Please design the robot's door panel. It turns 88 degrees about a vertical axis through the bin and must never leave the body's outline.

Heights are from the shelf's top, on that axis. The doorway is 282 wide from 55 to about 275 up; from there to 320 the cap narrows it, to within 47.5 degrees of the middle at each side. A flat carrier plate turns with the door: top face at 318, reaching radius 129, with M4 threads at radius 121, in the middle and 35 degrees either side. A fixed bridge is at 328. A guide bar, 3 x 12, outer radius 194.75, will be bonded inside the panel's lower edge, 7 to 19 up.

Fixed parts to miss: the bin's sill, radius 193 at 52 to 55; the door frame's lip, radius 199.7 at 55, leaning inward by 0.7 degrees; a gutter up to 4.5, higher beyond radius 200. Guests lean on it and knock bags against it. It should look dark and glossy. 1,500 yearly.

Knocks and a glossy, dark, curved face point to smoked polycarbonate, moulded 3 mm thick.

The panel is part of a drum round the axis, so it turns in its own space. Its outer radius is 198 at the bottom and leans in by 0.7 degrees, like the frame. At the sill that leaves about 2.3 outside and 1.4 inside. The lean is also the draft for drawing it upward.

It spans 100 degrees, about 303 mm across at its foot, and so covers the 282 doorway with 10 at each side at the sill. Its ends lean in for draft and its radius shrinks, which leaves 6 at each side just below the curl. In the curl the panel gets narrower than 282, but so does the opening, and it still reaches about 4 past the cap's edges. The lower edge hangs at 6, well below the sill, so the guide bar is out of sight.

At the top it curls inward with a 32 mm radius, then slopes up gently to a flat rim that lies on the carrier, with three 4.5 mm holes. The curl stiffens the upper edge and brings the screws where the cap hides them. The gates go on that rim too.

The part in build123d (millimetres):

```python
"""Door leaf. Heights are from the ground; the shelf's top is at 508."""

from functools import cache
from math import cos, radians, sin, tan
from build123d import *

WALL = 3  # of all large mouldings
CLEAR = {2: 2.4, 3: 3.4, 3.5: 4, 4: 4.5, 5: 5.5, 6: 6.6}  # screw: clearance hole
TAPER = 0.7
DOOR_R = 198
DOOR_Z0 = 514
DOOR_Z1 = 829
DOOR_HALF = 50
DOOR_CURL, DOOR_CURL_Z, DOOR_CROWN, DOOR_IN = 32, 786, 17, 112
DOOR_SCREW_R, DOOR_SCREWS = 121, (55, 90, 125)


def polar(r, angle):
    return r * cos(radians(angle)), r * sin(radians(angle))


@cache
def door_solid(depth=0):
    """All that lies deeper than depth inside the drum that the door leaf is part of."""
    lean = tan(radians(TAPER))
    centre = Vector(DOOR_R - (DOOR_CURL_Z - DOOR_Z0) * lean - DOOR_CURL, DOOR_CURL_Z)
    with BuildPart() as drum:
        with BuildSketch(Plane.XZ):
            with BuildLine():
                curl = ThreePointArc(*[centre + polar(DOOR_CURL - depth, a) for a in (TAPER, 40, 90 - DOOR_CROWN)])
                top, end = DOOR_Z1 - depth, curl @ 1
                Polyline(end, (end.X - (top - end.Y) / tan(radians(DOOR_CROWN)), top), (0, top), (0, DOOR_Z0 - 60), (DOOR_R - depth + 60 * lean, DOOR_Z0 - 60), curl @ 0)
            make_face()
        revolve(axis=Axis.Z)
    return drum.part


with BuildPart() as leaf:
    with BuildSketch(Plane.XY.offset(DOOR_Z0)):
        Polygon((0, 0), polar(400, 90 - DOOR_HALF), polar(400, 90 + DOOR_HALF), align=None)
    extrude(amount=330, dir=(0, 0.015, 1))
    add(door_solid(), mode=Mode.INTERSECT)
    add(door_solid(WALL), mode=Mode.SUBTRACT)
    with BuildSketch(Plane.XY.offset(DOOR_Z1)):
        Circle(DOOR_IN)
        with Locations(*[polar(DOOR_SCREW_R, a) for a in DOOR_SCREWS]):
            Circle(CLEAR[4] / 2)
    extrude(amount=-10, mode=Mode.SUBTRACT)

result = leaf.part
```
